This piece carries the front of a robot's electronics deck. Coordinates run from the floor under the middle of the rear axle: x right, y forward, z up.

- Deck: 3 mm sheet, underside at z 182, 7 mm holes at (±54, 214). It comes off without tools, held by 1.2 mm wire clips.
- Tub: rim at z 108, pilots for 2.9 mm screws at (±43, 194).
- Damper tower: its rear face leans back 15°. Two 4 mm shoulder bolts come through at (±30, 239, 124); their shoulders end 6.3 mm behind the face and take M3 nuts, 5.5 across flats. Two 2.9 mm screws come through at (±17.5, 238, 126).
- Battery: top at z 126.5, 66 mm wide, reaches y 206, lifts straight out.
- Servo: 20 mm wide, top at z 117.2, starts at y 232.
- Two fuse holders, ear screws 36 mm apart, centred at x ±23 by the battery's end.

Each deck hole bears 35 N, three times that over bumps. We need 20 a year.

The deck's load has to come down past the battery, so a bar crosses just ahead of it, at y 208 to 220, and two stays run back outside it to the tub. Two rails go forward to a cross plate behind the tower. That branching shape suits sintered PA12, which needs no tool.

- **Posts:** 10 mm thick, with a 15 mm flange under the deck and a 6 mm pin through it. The pin has 0.5 mm of room all round, so the hole never binds. A 1.8 mm cross hole takes the clip.
- **Bar:** 12 × 10 mm. The post stands 7 mm outside the stay, so a bump gives 105 × 7 / 200 = 3.7 MPa. Its top takes the fuse holders' screws.
- **Cross plate:** 8 mm thick and leaning with the tower. The damper bolts pass through it into captive nuts in 1.7 mm pockets and locate it; the two screws pull it against the tower. It clears the servo by 1.7 mm.

The part in CadQuery (millimetres):

```python
"""Front deck mount."""

import math
import cadquery as cq

WHEELBASE = 273
TYRE_D = 120
AXLE_Z = TYRE_D / 2
KICK_UP = 15  # the front suspension leans back by this, which is also the kingpins' caster
SIDES = (1, -1)  # right, left
GAP = 0.2  # between printed faces that move
LEAD_IN = 0.4
PILOT, CLEAR = 2.3, 3.3  # holes for ST2.9 tapping screws
SHOULDER_D = 4
SHOULDER_L = 5.4
TOWER_T = 6
LEAN = math.radians(KICK_UP)
FRONT = dict(
    frame=cq.Plane(origin=(0, WHEELBASE, AXLE_Z), xDir=(1, 0, 0), normal=(0, -math.sin(LEAN), math.cos(LEAN))),
    link_plane=-7.8, damper_top=(30, 71), damper_plane=4.5, bolt=30)
FRONT_TOWER_Y = FRONT["link_plane"] - SHOULDER_L / 2  # its front face
TUB_RIM = 108
FRONT_TOWER = [(11, 64.5), (11, 33.5), (28.5, 33.5), (30, 24.5), (41, 24.5), (41, 34), (36, 50), (46, 61), (46, 70), (37, 78)]
FRONT_MOUNT_SCREWS = [(side * 17.5, 72.5) for side in SIDES]
FRONT_POST = (54, 214)
POST_D, POST_FLANGE_D, POST_PIN_D, POST_PIN_L, BODY_CLIP_WIRE = 10, 15, 6, 8, 1.2
STAY_X, STAY_SCREW_Y, STAY_FOOT = (39, 47), (84, 194), (4.5, 3)  # stays from both deck mounts to the tub; foot: reach, thickness
FRONT_BAR_Z = (128, 138)
DECK_T = 3
DECK_TOP = 185
DECK_UNDER = DECK_TOP - DECK_T
FUSES_AT = [(-23, FRONT_POST[1]), (23, FRONT_POST[1])]
FUSE_EARS = 36
LOCK_NUTS = {3: (5.5, 2.4, 4), 4: (7, 3.2, 5)}  # across flats, height of the hexagon, height in all


def facing(end, y):
    """A workplane across the suspension's frame at y; it looks along -y, with x and z of the frame as its axes."""
    frame = end["frame"]
    return cq.Workplane(cq.Plane(origin=frame.toWorldCoords((0, y, 0)), xDir=frame.xDir, normal=frame.yDir * -1))


def side_plates(xs, points):
    """A plate on each side, from its outline in y and z."""
    plate = cq.Workplane("YZ", origin=(xs[0], 0, 0)).polyline(points).close().extrude(xs[1] - xs[0])
    return plate.mirror("YZ", union=True)


def nut_seat(end):
    """The y at which a damper's bolt ends its shoulder."""
    return end["damper_plane"] + SHOULDER_L / 2 - end["bolt"]


def nut_pockets(end, back):
    """They keep the nuts of the dampers' bolts from turning."""
    x, w = end["damper_top"]
    corners_d = (LOCK_NUTS[3][0] + GAP) / math.cos(math.pi / 6)
    return (
        facing(end, nut_seat(end))
        .pushPoints([(side * x, w) for side in SIDES])
        .polygon(6, corners_d)
        .extrude(nut_seat(end) - back)
    )


def body_post(foot):
    """The deck lies on its flange, and a clip passes through its pin along y."""
    top = DECK_UNDER + POST_PIN_L
    clip_z = DECK_TOP + BODY_CLIP_WIRE / 2 + 0.1
    clip_d = BODY_CLIP_WIRE + 0.6
    post = (
        cq.Workplane("XZ")
        .polyline([
            (0, foot), (POST_D / 2, foot), (POST_D / 2, DECK_UNDER - 5), (POST_FLANGE_D / 2, DECK_UNDER - 2), (POST_FLANGE_D / 2, DECK_UNDER),
            (POST_PIN_D / 2, DECK_UNDER), (POST_PIN_D / 2, top - 1.2), (POST_PIN_D / 2 - 1.2, top), (0, top)])
        .close()
        .revolve(360, (0, 0, 0), (0, 1, 0))
    )
    hole = cq.Workplane("XZ", origin=(0, 0, clip_z)).circle(clip_d / 2).extrude(POST_PIN_D / 2, both=True)
    lead_in = cq.Solid.makeCone(
        clip_d / 2 + LEAD_IN, clip_d / 2, LEAD_IN,
        pnt=cq.Vector(0, -POST_PIN_D / 2, clip_z), dir=cq.Vector(0, 1, 0))
    return post.cut(hole).cut(cq.Workplane(obj=lead_in))


def stays(screw_y, way, *edge):
    """Two stays that stand on the tub; each has a foot that points that way along y, and the edge given from its heel round to its instep."""
    reach, top = STAY_FOOT[0], TUB_RIM + STAY_FOOT[1]
    foot = [(screw_y - way * 3.5, top + 5), (screw_y - way * 3.5, top), (screw_y + way * reach, top), (screw_y + way * reach, TUB_RIM), (screw_y - way * 8, TUB_RIM)]
    screws = (
        cq.Workplane("XY", origin=(0, 0, TUB_RIM))
        .pushPoints([(side * sum(STAY_X) / 2, screw_y) for side in SIDES])
        .circle(CLEAR / 2)
        .extrude(STAY_FOOT[1])
    )
    return side_plates(STAY_X, [*foot, *edge]).cut(screws)


face, (low, high), y, rail_x = FRONT_TOWER_Y - TOWER_T, FRONT_BAR_Z, FRONT_POST[1], (STAY_X[0], 46)
bolts = [(side * FRONT["damper_top"][0], FRONT["damper_top"][1]) for side in SIDES]
plate_t, plate_z = 8, (67.5, FRONT_TOWER[-1][1])

# bar, rails and stays
mount = (
    cq.Workplane("XY", origin=(0, y, (low + high) / 2))
    .box(2 * (FRONT_POST[0] + 10), POST_D + 2, high - low)
    .edges("|Z")
    .fillet(4)
)
mount = mount.union(side_plates(rail_x, [(y, low), (228, low - 2), (236, 117), (245, 117), (245, 129), (y + 6, high), (y, high)]))
mount = mount.union(stays(STAY_SCREW_Y[1], -1, (y + 4, low + 1), (y - 5, high - 4)))

# plate against the damper tower
mount = mount.union(
    facing(FRONT, face).center(0, sum(plate_z) / 2).rect(2 * rail_x[1], plate_z[1] - plate_z[0]).extrude(plate_t))
mount = mount.union(facing(FRONT, face).pushPoints(bolts).circle(5).extrude(plate_t))
mount = mount.cut(facing(FRONT, face + 20).center(0, 65).rect(100, 50).extrude(20))
mount = mount.cut(facing(FRONT, face).pushPoints(FRONT_MOUNT_SCREWS).circle(PILOT / 2).extrude(plate_t))
mount = mount.cut(facing(FRONT, face).pushPoints(bolts).circle((SHOULDER_D + GAP) / 2).extrude(plate_t))
mount = mount.cut(nut_pockets(FRONT, face - plate_t))

# body posts
post = body_post(high)
for side in SIDES:
    mount = mount.union(post.translate((side * FRONT_POST[0], FRONT_POST[1], 0)))

# fuse screws
fuse_screws = [(at[0] + side * FUSE_EARS / 2, at[1]) for at in FUSES_AT for side in SIDES]
mount = mount.cut(
    cq.Workplane("XY", origin=(0, 0, low)).pushPoints(fuse_screws).circle(PILOT / 2).extrude(high - low))

result = mount
```
